Please design the panel that carries the cell's valves and signal blocks on the front of a robot stand. Datum is its centre, x to the right, y up.

- It hangs on two 25 mm posts, tapped M8, at (±132, 215).
- Two valve manifolds, 180 × 96 mm and 1.1 kg each, centred at (−182, 106) and (133, 106). Each has M5 screws 80 mm left and right of its centre.
- Six signal blocks, 32 × 126 mm and 0.2 kg each, at y = −82 and x = −240, −123, −39, 27, 111 and 196. Each has M5 screws 56 mm above and below its centre.
- A cable with a 15 mm plug comes through from behind near (243, −80).

Keep between y = −275 and 290. There is coolant and hose water, and nobody can reach behind the panel to hold a nut. 300 a year.

Everything mounts from the front, so the panel itself must hold the threads. That sets its thickness: 6 mm gives an M5 screw more than its own diameter of thread. The fittings weigh only 3.4 kg, so strength doesn't decide it.

The sheet is stainless 304. The fittings will be swapped between hires, and scratched paint round sixteen tapped holes would soon rust. A laser cuts outline, slot and the two 9 mm hanging holes in one go, and the M5 holes are tapped in a jig.

The outline is 610 × 474 mm. It keeps the outer manifold 33 mm from the left edge, and leaves room on the right for an 18 × 89 mm slot. The cable's plug passes through that slot already fitted. The lower edge hangs free, as the posts are only at the top.

The part in CadQuery (millimetres):

```python
"""Valve plate."""

import cadquery as cq

CLEAR_M8 = 9  # ISO 273, medium
TAP_M5 = 5
VALVE_THICKNESS = 6
VALVE_SCREWS = [(-132, 215), (132, 215)]
MANIFOLDS, MANIFOLD_SCREWS = [(-182, 106), (133, 106)], [(-80, 0), (80, 0)]
IO_BLOCKS, IO_SCREWS = [(x, -82) for x in (-240, -123, -39, 27, 111, 196)], [(0, -56), (0, 56)]
FITTING_SCREWS = [
    (x + dx, y + dy)
    for units, screws in ((MANIFOLDS, MANIFOLD_SCREWS), (IO_BLOCKS, IO_SCREWS))
    for x, y in units
    for dx, dy in screws
]

valve_slot = (
    cq.Workplane("XY")
    .center((234 + 252) / 2, (-123 - 34) / 2)
    .rect(252 - 234, 123 - 34)
    .extrude(VALVE_THICKNESS)
    .edges("|Z")
    .fillet(6)
)

result = (
    cq.Workplane("XY")
    .rect(2 * 305, 2 * 237)
    .extrude(VALVE_THICKNESS)
    .edges("|Z")
    .fillet(4)
    .cut(valve_slot)
    .faces(">Z")
    .workplane(origin=(0, 0, VALVE_THICKNESS))
    .pushPoints(VALVE_SCREWS)
    .hole(CLEAR_M8)
    .faces(">Z")
    .workplane(origin=(0, 0, VALVE_THICKNESS))
    .pushPoints(FITTING_SCREWS)
    .hole(TAP_M5)
)
```
